Oil at up to 85 bar pushes this piston along a honed 70 mm steel bore, and it pulls a 30 mm rod with up to 27 kN to help carry a robot's arm. The rod ends in a stud, M24 x 2 and 29 mm long, behind a shoulder; from that shoulder to the bottom of the cylinder there are only 57 mm when the rod is fully in. Bought rings do the sealing and guiding: one U-cup for a 60 mm groove, 7 mm long, and two slit guide rings, 67 mm inside and 9.5 mm long, for grooves 9.7 mm long. No oil may creep past to the air side, even along the thread. It strokes slowly, millions of times, and 900 are made a year.

The piston is a plain turned body with three grooves, cut from continuously cast iron bar. The iron is dense and machines cleanly, and if a guide ring ever wears through, it runs on steel better than steel does.

It is 69 mm across, so the metal stays 0.5 mm clear of the bore and only the rings touch. The U-cup sits in the middle, in a 60 mm groove 8 mm long, which gives it 1 mm to move. A guide ring lies on each side, as far apart as the body allows, to keep the piston straight.

At 48 mm long it leaves 9 mm to the bottom of the cylinder.

The M24 x 2 thread is blind. A through hole would open a path for oil along the thread, past the seal. The full thread is 33 mm long for the 29 mm stud, so the rod's shoulder seats before the stud reaches the end.

The part in CadQuery (millimetres):

```python
"""Piston. Z = 0 is its end toward the cylinder's bottom, and the rod's shoulder seats on the other end, at Z = 48."""

import math
import cadquery as cq

LEAD_IN = 0.5
PITCH = 2
PISTON_D = 70
PISTON_L = 48
POINT = 140  # the drill's angle

PISTON_SEAL = (60, 7)
GUIDE_RING = (67, 9.7)
ROD_THREAD = 24
ROD_STUD = 29
GUIDE_Z, PISTON_SEAL_Z = (4, PISTON_L - 4 - GUIDE_RING[1]), 20

piston = cq.Workplane("XY").circle((PISTON_D - 1) / 2).extrude(PISTON_L).faces("<Z or >Z").edges().chamfer(LEAD_IN)

# grooves outside: (diameter, from, to)
grooves = [
    *((GUIDE_RING[0], z, z + GUIDE_RING[1]) for z in GUIDE_Z),
    (PISTON_SEAL[0], PISTON_SEAL_Z, PISTON_SEAL_Z + PISTON_SEAL[1] + 1),
]
for d, start, end in grooves:
    piston = piston.cut(cq.Workplane("XY", origin=(0, 0, start)).circle(d / 2 + 8).circle(d / 2).extrude(end - start))

tap = ROD_STUD + 4  # blind, so that no oil passes the seal
depth = tap + 3 * PITCH
core = ROD_THREAD - PITCH
thread = (
    cq.Workplane("XZ", origin=(0, 0, PISTON_L))
    .polyline([
        (0, 1),
        (ROD_THREAD / 2, 1),
        (ROD_THREAD / 2, -tap),
        (core / 2, -tap),
        (core / 2, -depth),
        (0, -depth - core / 2 / math.tan(math.radians(POINT / 2))),
    ])
    .close()
    .revolve(360, (0, 0, 0), (0, 1, 0))
)

result = piston.cut(thread)
```
